- Lower half of a block on the back of a glove's wrist. It guides five air tubes and keeps a tug on the hose from reaching the fingers.
- Datum: middle of the face on the cloth; x across the wrist, y toward the elbow, z up. Room: 75 x 45.
- Five soft tubes, 5 mm outside, run along y at z 7 and x 0, ±9 and ±18.
- A cover closes it at z 7 and will follow its outline. Four bosses of the cover, 4.6 across, at (±27, ±13), reach down to z 6.2. They take 2.2 x 6.5 screws with 4.2 heads, from below.
- It is fixed to the cloth before tubes and cover go on. The cloth lies flat against it from x −22 to −3 at y 6, and to 7 at y −13. It ends at y 12, and has two 5 mm holes at (±27, −13) through which a driver reaches the screws there.
- 20,000 a year.

This is a shallow PC-ABS tray, 68 x 40 at its rim and 7 high, with walls and floor of 1.8. It parts at the rim, so a plain two-plate mould makes it.

Each long wall has five half-round notches that fit the 5 mm tubes. A rib across the middle has notches of 4.4 diameter. The cover needs the same rib: once it is on, the two squeeze each tube by 0.6 and take the tug there.

The bosses drop into 4.8 recesses in four cups, so the cups locate the cover as well as hold it. The screw heads sink in from below to z 4.5. That leaves 1.7 under the head and 4.8 of thread in the boss.

I have it sewn on: the floor has four pairs of 1.3 mm holes, 4 apart, for bar tacks. They look lopsided, at x −17 and −6 in one row and −17 and 7 in the other, because there the cloth lies flat against the floor, or within 1 mm of it.

CAD program (FreeCAD, mm):

```python
"""Wrist block base. Sewn to the wrist wrap before the tubes and the cover go on."""

import math
import FreeCAD as App
import Part
from FreeCAD import Vector

BLOCK = (68, 40, 14)
TUBE_D = 5  # PVC tube of 3 bore
DRAFT = 1
BLOCK_R, BLOCK_WALL, BLOCK_PITCH = 4, 1.8, 9
BLOCK_SCREWS, BLOCK_SEAT = [(x, y) for x in (-27, 27) for y in (-13, 13)], 4.5
BLOCK_GRIP_D = 4.4
BLOCK_TACKS, TACK_L, TACK_D = [(-17, 6), (-6, 6), (-17, -13), (7, -13)], 4, 1.3  # bar tacks through pairs of holes in the base's floor
SHELL_DRAFT = 1.5


def post(d, z0, z1, draft=0.6):
    """A round boss, or the pin that cores one: d across at z1, widening toward its root at z0."""
    high = abs(z1 - z0)
    root = d / 2 + high * math.tan(math.radians(draft))
    return Part.makeCone(root, d / 2, high, Vector(0, 0, z0), Vector(0, 0, 1 if z1 > z0 else -1))


def outline(length, width, r, z):
    """A rectangle centred on the z axis, with its corners rounded to r."""
    x, y = length / 2 - r, width / 2 - r
    corners = [(x, y), (-x, y), (-x, -y), (x, -y)]
    if not r:
        return Part.makePolygon([Vector(cx, cy, z) for cx, cy in corners + corners[:1]])
    arcs = [Part.makeCircle(r, Vector(cx, cy, z), Vector(0, 0, 1), 90 * i, 90 * i + 90) for i, (cx, cy) in enumerate(corners)]
    edges = []
    for arc, following in zip(arcs, arcs[1:] + arcs[:1]):
        edges += [arc, Part.makeLine(arc.Vertexes[-1].Point, following.Vertexes[0].Point)]
    return Part.Wire(edges)


def slab(length, width, r, z0, z1, draft):
    """A rounded block that narrows from z0 to z1."""
    less = abs(z1 - z0) * math.tan(math.radians(draft))
    wide = outline(length, width, r, z0)
    narrow = outline(length - 2 * less, width - 2 * less, r - less if r else 0, z1)
    return Part.makeLoft([wide, narrow], True, True)


def at(points, shape):
    return [shape.translated(Vector(x, y, 0)) for x, y in points]


BLOCK_LANES = [(k - 2) * BLOCK_PITCH for k in range(5)]


def lanes(d, reach):
    """Rods along the tubes, reaching as far to each side of the middle."""
    return [Part.makeCylinder(d / 2, 2 * reach, Vector(x, -reach, BLOCK[2] / 2), Vector(0, 1, 0)) for x in BLOCK_LANES]


def block_half():
    """A tray from the parting face, with five notches in each long wall, and a rib whose narrower notches grip the tubes."""
    length, width, high = BLOCK
    mid, floor = high / 2, BLOCK_WALL
    outside = slab(length, width, BLOCK_R, mid, 0, SHELL_DRAFT)
    outside = outside.makeFillet(1, [e for e in outside.Edges if abs(e.CenterOfMass.z) < 0.01])
    room = slab(length - 2 * BLOCK_WALL, width - 2 * BLOCK_WALL, BLOCK_R - BLOCK_WALL, mid, floor, SHELL_DRAFT)
    rib = slab(5 * BLOCK_PITCH + 2, 1.3, 0, floor, mid, DRAFT)
    tray = outside.cut(room).cut(lanes(TUBE_D, width))
    tray = tray.fuse(rib).removeSplitter()
    return tray.cut(lanes(BLOCK_GRIP_D, BLOCK_WALL)).removeSplitter()


mid, seat = BLOCK[2] / 2, BLOCK_SEAT
tray, cups = block_half(), at(BLOCK_SCREWS, post(7.4, 1, mid))
holes = at(BLOCK_SCREWS, post(4.6, 0, seat)) + at(BLOCK_SCREWS, post(2.5, seat, mid)) + at(BLOCK_SCREWS, post(4.8, mid, mid - 0.8))
holes += at([(x + side * TACK_L / 2, y) for x, y in BLOCK_TACKS for side in (-1, 1)], post(TACK_D, BLOCK_WALL, 0, 2))
base = tray.multiFuse(cups).removeSplitter()
base = base.cut(holes).removeSplitter()

result = base
Part.show(result)
```
